Behind each spool of a forklift valve sits a centring spring between two seats. This part covers them and holds them to length. Distances are from the flat plate it is screwed to, and from the spool's axis.

- Spring and seats: 25 mm diameter, 34 mm long in all. The outer seat rests on this part.
- A screw head on the spool comes to 33 mm from the plate.
- Push from the spring: 114 N in neutral, 186 at full travel. From a careless driver, through the seats: 1,300 N, on an 18 mm circle.
- Two 1/4-20 screws, 22.5 mm either side of the axis, on a line 34° from vertical.
- The next spool's axis is 40 mm to the side, with the same parts.
- The spool lies level. Rain and wash water get in, and must run out.
- 8,000 a year.

At 8,000 a year a die pays for itself, and a thin cup with a flange suits die casting. The material is A380 aluminium, painted.

The bore is 26 mm at its floor, which leaves the seats 0.5 mm all round, and opens toward the mouth with 1.5° of draft. It is 34 mm deep, which sets the spring's length. The wall is an even 2.2 mm. The driver's 1,300 N lands 4 mm inside the wall and bends the floor; I estimate 90 MPa, against the alloy's yield strength of about 160.

The flange is 4 mm thick, with an ear for each screw. The ears reach 19.4 mm sideways, inside the 20 mm that each cap has. The die parts at the flange's face, and the screw holes taper slightly so that their pins draw out.

A notch 4 mm wide and 1.5 deep crosses the flange's face at the lowest point of the bore, 34° off the screw line, so water drains wherever it entered. But the screws also let the cap go on half a turn round, which would put a single notch on top and shut the water in. So a second notch of the same size lies opposite the first, and one is always lowest.

The model, in OpenSCAD:

```openscad
/*
Spring cap, standing on the plate at z = 0. Its screws lie on the y axis; as fitted, down is 34 degrees from +y toward +x, or opposite.
*/

$fn = 96;
eps = 0.01;

DRAFT = 1.5;
STROKE = 7;
EAR_RADIUS = 22.5;
EAR_TILT = 34;
EAR_R = 6.8;
EAR_HOLE = 6.8;
EARS = [[0, EAR_RADIUS], [0, -EAR_RADIUS]];
CUP_L = 13.5;
PACK_L = 2 * CUP_L + STROKE;
CAP_BORE = 26;
CAP_WALL = 2.2;
CAP_FLANGE_T = 4;
CAP_FLANGE_R = 18;
CAP_W = 35;
CAP_DRAIN = [4, 1.5];
CAP_ROOT_R = 0.8;
BORE_FILLET = 0.45;

floor = CAP_BORE / 2;
mouth = CAP_BORE / 2 + PACK_L * tan(DRAFT);

function arc(centre, r, from, to, steps = 24) =
    [for (i = [0:steps])
        let (a = from + (to - from) * i / steps)
        centre + r * [cos(a), sin(a)]];

module plate(radius, width, thickness, taper, blend = 7) {
    // centre of the blend between the disc and an ear
    bx = EAR_R + blend;
    by = sqrt(pow(radius + blend, 2) - pow(bx, 2));
    inset = thickness * tan(taper);

    // disc with two flats
    intersection() {
        cylinder(h = thickness, r1 = radius, r2 = radius - inset);
        linear_extrude(thickness, scale = [1 - 2 * inset / width, 1])
            square([width, 3 * radius], center = true);
    }

    // ears
    hull()
        for (p = EARS)
            translate(p)
                cylinder(h = thickness, r1 = EAR_R, r2 = EAR_R - inset);

    // blends between the disc and the ears
    for (s = [0, 1])
        mirror([0, s, 0])
            difference() {
                linear_extrude(thickness)
                    polygon([[0, 0], [bx, by], [-bx, by]]);
                for (x = [-bx, bx])
                    translate([x, by, -eps])
                        cylinder(
                            h = thickness + 2 * eps,
                            r1 = blend - eps * tan(taper),
                            r2 = blend + inset + eps * tan(taper)
                        );
            }
}

// Two opposite notches in a spring cap's flange: one is at the lowest point of its bore, whichever way round it goes on.
module cap_drain() {
    width = CAP_DRAIN[0];
    depth = CAP_DRAIN[1];
    top = width / 2 - depth / tan(75);
    rotate([0, 0, -EAR_TILT])
        rotate([90, 0, 0])
            linear_extrude(2 * EAR_RADIUS, center = true)
                polygon([
                    [-width / 2, -eps], [width / 2, -eps], [width / 2, 0],
                    [top, depth], [-top, depth], [-width / 2, 0]
                ]);
}

// Closed cup, with its end rounded and a fillet at its root on the flange
module cup() {
    h = PACK_L + CAP_WALL;
    a = atan((mouth - floor) / h);
    root_z = CAP_FLANGE_T + CAP_ROOT_R;
    root = [mouth + CAP_WALL - root_z * tan(a) + CAP_ROOT_R / cos(a), root_z];
    end = [floor + CAP_WALL + CAP_WALL * tan(a) - CAP_WALL / cos(a), h - CAP_WALL];
    rotate_extrude()
        polygon(concat(
            [[0, 0], [root[0], 0]],
            arc(root, CAP_ROOT_R, 270, 180 + a),
            arc(end, CAP_WALL, a, 90),
            [[0, h]]
        ));
}

module bore() {
    end = [
        floor + BORE_FILLET * tan(DRAFT) - BORE_FILLET / cos(DRAFT),
        PACK_L - BORE_FILLET
    ];
    rotate_extrude()
        polygon(concat(
            [[0, -eps], [mouth + eps * tan(DRAFT), -eps]],
            arc(end, BORE_FILLET, DRAFT, 90),
            [[0, PACK_L]]
        ));
}

difference() {
    union() {
        plate(CAP_FLANGE_R, CAP_W, CAP_FLANGE_T, taper = 2 * DRAFT);
        cup();
    }
    bore();
    for (p = EARS)
        translate([p[0], p[1], -eps])
            cylinder(h = CAP_FLANGE_T + 2 * eps, r1 = EAR_HOLE / 2 + 0.2, r2 = EAR_HOLE / 2);
    cap_drain();
}
```
